- Side edge of a cart's welded frame, and the outlet for its battery gas.
- Datum: x from the cart's middle, z from the floor. The deck's underside is at z 628, the end rims' inner faces at x ±1,680.
- Lifting pockets open through it at x ±1,250: 200 wide, floor at z 460.
- Gas arrives from three ducts, 250 by 120, centred at x -745, -360 and 25, z 540. Free area needed: 740 cm².
- A skirt hangs on M10 screws at x 0 and ±1,650, z 412. It slides up the outer face to z 585, so nothing may stand proud.
- Isolator: knob 50 across at (460, 560), M5 countersunk screws on a 56 mm square.
- Charge meter: bezel 58 across at (1,520, 540), put in from outside, on a panel 90 across that is welded behind the rim.
- Charging socket: 54 by 25 at x 310, on a shelf 80 wide and 10 thick, top at z 505. A hand must grip its plug.
- 30 a year.

A skirt that slides over the controls rules out anything raised, so every fitting here is reached through an opening. The rim is a 10 mm plate of S235, 3,360 by 250 mm, laser-cut. The thickness gives the M10 skirt screws a full diameter of thread and takes the M5 countersinks, 11.6 mm across, below the face.

Gas leaves through 21 upright slots in three groups of seven, one group opposite each duct. Each slot is 30 by 140 mm with round ends, or 40 cm², which makes 840 cm² in all. They end 12 mm under the deck, where the gas gathers, and strips of 18 mm between them keep the plate in one piece.

The knob has a 60 mm hole and the meter a 68 mm window. The socket's window leaves 20 mm at the sides and top for fingers, and joins a slot into which the shelf is welded. The pocket openings are 155 mm high, so a strip of rim still runs on under the deck.

The model, in CadQuery:

```python
"""Left rim, drawn flat: x as on the cart, y is the height above the floor, z runs inward from the outer face."""

import cadquery as cq

SIDES = (1, -1)  # the two signs; the control end is +x
CLEAR = {3: 3.2, 4: 4.5, 5: 5.5, 6: 6.6, 8: 9, 10: 11, 12: 13.5, 16: 17.5, 20: 22}
LENGTH = 3400
HEIGHT = 650
MAT, PLATE, RIB = 10, 12, 10
DECK_Z = HEIGHT - MAT - PLATE
BATTERY_X = -360
RIM_X = LENGTH / 2 - 10
RIM_T = 10
RIM_Z = DECK_Z - 250
INNER_X = RIM_X - RIM_T
POCKET_X = 1250
POCKET_W = 200
POCKET_Z = 460
POCKET_H = 155
SKIRT_SCREW_Z = 412
SIDE_SCREWS = (-1650, 0, 1650)
METER_AT = (1520, 540)
METER_WINDOW = 68
SLOT_PLAY = 0.8
DUCTS_X = [BATTERY_X + 385 * k for k in (-1, 0, 1)]
GAS_SLOT_W, GAS_SLOT_H, GAS_SLOT_PITCH, GAS_SLOTS, GAS_TOP = 30, 140, 48, 7, DECK_Z - 12
SHELF_W = 80
SHELF_Z = 505
SOCKET_W = 54
SOCKET_H = 25
CHARGE_X = 310
ISOLATOR_AT = (460, 560)
ISOLATOR_SCREWS = [(k * 28, s * 28) for k in SIDES for s in SIDES]
KNOB_HOLE = 60
ISOLATOR_CSK = 11.6


def side_rim():
    pockets = (
        cq.Workplane("XY")
        .pushPoints([(k * POCKET_X, POCKET_Z + POCKET_H / 2) for k in SIDES])
        .rect(POCKET_W, POCKET_H)
        .extrude(RIM_T)
        .edges("|Z")
        .fillet(5)
    )
    return (
        cq.Workplane("XY")
        .moveTo(0, (RIM_Z + DECK_Z) / 2)
        .rect(2 * INNER_X, DECK_Z - RIM_Z)
        .extrude(RIM_T)
        .cut(pockets)
        .pushPoints([(x, SKIRT_SCREW_Z) for x in SIDE_SCREWS])
        .circle(10 / 2)
        .cutBlind(RIM_T)
    )


def shelf_window(at, room):
    """The opening that a socket shelf is welded into, with that room round the socket."""
    half = (SHELF_W + SLOT_PLAY) / 2
    wide = SOCKET_W / 2 + room
    top = SHELF_Z + SOCKET_H + room
    return (
        cq.Workplane("XY")
        .polyline([
            (at - half, SHELF_Z - RIB),
            (at + half, SHELF_Z - RIB),
            (at + half, SHELF_Z),
            (at + wide, SHELF_Z),
            (at + wide, top),
            (at - wide, top),
            (at - wide, SHELF_Z),
            (at - half, SHELF_Z),
        ])
        .close()
        .extrude(RIM_T)
    )


gas_slots = [
    (x + (i - (GAS_SLOTS - 1) / 2) * GAS_SLOT_PITCH, GAS_TOP - GAS_SLOT_H / 2)
    for x in DUCTS_X
    for i in range(GAS_SLOTS)
]

rim = (
    side_rim()
    .cut(shelf_window(CHARGE_X, 20))
    .pushPoints([ISOLATOR_AT])
    .circle(KNOB_HOLE / 2)
    .cutBlind(RIM_T)
    .pushPoints([METER_AT])
    .circle(METER_WINDOW / 2)
    .cutBlind(RIM_T)
    .pushPoints(gas_slots)
    .slot2D(GAS_SLOT_H, GAS_SLOT_W, 90)
    .cutBlind(RIM_T)
)

result = (
    rim.faces("<Z")
    .workplane(origin=(*ISOLATOR_AT, 0))
    .pushPoints(ISOLATOR_SCREWS)
    .cskHole(CLEAR[5], ISOLATOR_CSK, 90)  # ISO 10642 M5
)
```
